The free end of an actuator's lead screw needs steadying inside the stainless rod that slides over it, 24 mm in bore and closed at its far end. The part sits on a shoulder screw 7.98 mm in diameter with a 16 mm shoulder, between two steel washers 21 mm across and 4 mm thick; it turns at up to 425 rpm while the rod moves past at 28 mm/s, from -20 to 60 °C. Its side load is about 2 N, half the screw's weight, and 6,000 a year are wanted.

A steel end whirling in the rod would rattle and score the bore, so a plastic ring takes the contact. Acetal slides well on stainless steel with little grease, and at 2 N it hardly wears: the surface speed is π x 23.6 x 425 / 60 = 525 mm/s.

The outside is 23.6 mm, which leaves 0.2 mm all round. The rod is closed in front, so air has to pass the bush on every stroke, and this gap gives it 15 mm². The washers are smaller, at 21 mm, and stay clear of the rod.

Two washers of 4 mm on a 16 mm shoulder leave 8 mm for the length. The bore is 8.2 mm, an easy fit on the shoulder.

A plain ring with no other features is quickly turned and parted off from bar, and needs no mould.

The model, in FreeCAD:

```python
"""Tip bush."""

import FreeCAD as App
import Part
from FreeCAD import Vector

TIP_D = 23.6
TIP_BORE = 8.2
TIP_L = 8

bush = Part.makeCylinder(TIP_D / 2, TIP_L)
bore = Part.makeCylinder(TIP_BORE / 2, TIP_L)

result = bush.cut(bore)
Part.show(result)
```
